The two rear legs of our drone splay outward and need a tie between them, level and 154 mm above the ground. At that height their axes are 717 mm apart.

Each leg has a plastic saddle with a round socket facing the other leg: 20.4 mm bore, from 26 to 54 mm off the leg's axis. An upright 3 mm spring pin goes through it at 42 mm.

A 6 g landing pulls the legs apart with 220 N. People will also grab the tie to lift the whole machine, 26 kg, so allow for that at mid-length. Mud and wash water get everywhere. 50 a year.

Lifting decides, not landing. With 255 N at the middle of a 665 mm span the bending is 255 x 665 / 4 = 42 N m. A 20 x 1 mm tube has a section modulus of 270 mm³, so it sees 157 MPa, safe in 6061-T6. The landing's 220 N is under 5 MPa in the same section, and 37 MPa where the 3 mm pin bears on the two walls.

A plain tube is enough: it weighs about 107 g and needs only a saw and a drilling jig. The 20 mm outside leaves 0.2 mm all round in the saddles for adhesive.

It is 665 mm long, to reach the bottom of both sockets. A 3 mm hole goes through 16 mm from each end, both in the same direction, so the pins stand upright together. Anodising protects it from mud and washing.

CAD program (build123d, mm):

```python
"""Brace, along z from the bottom of one socket, 26 mm off that leg's axis; the upright pins run along y."""

from math import cos, radians, sin
from build123d import *

PIN_D = 3
LEG_D = 20
SPLAY = 24
BRACE_WALL = 1
SKID_Y = 420
FOAM_D = 32
SKID_Z = FOAM_D / 2
BRACE_Z = 154
SADDLE_SEAT = 26
SADDLE_PIN = 42
BRACE_UP = (BRACE_Z - SKID_Z) / cos(radians(SPLAY))
BRACE_Y = SKID_Y - BRACE_UP * sin(radians(SPLAY))
ALONG_X = Rot(0, 90, 0)
BRACE_L = 2 * (BRACE_Y - SADDLE_SEAT)
BRACE_HOLES = [(z, PIN_D, 90) for z in (SADDLE_PIN - SADDLE_SEAT, BRACE_L - SADDLE_PIN + SADDLE_SEAT)]
d = LEG_D
wall = BRACE_WALL
length = BRACE_L
cross_holes = BRACE_HOLES

with BuildPart() as part:
    with BuildSketch():
        Circle(d / 2)
        Circle(d / 2 - wall, mode=Mode.SUBTRACT)
    extrude(amount=length)
    for z, size, angle in cross_holes:
        with Locations(Pos(0, 0, z) * Rot(0, 0, angle) * ALONG_X):
            Hole(size / 2, d)

result = part.part
```
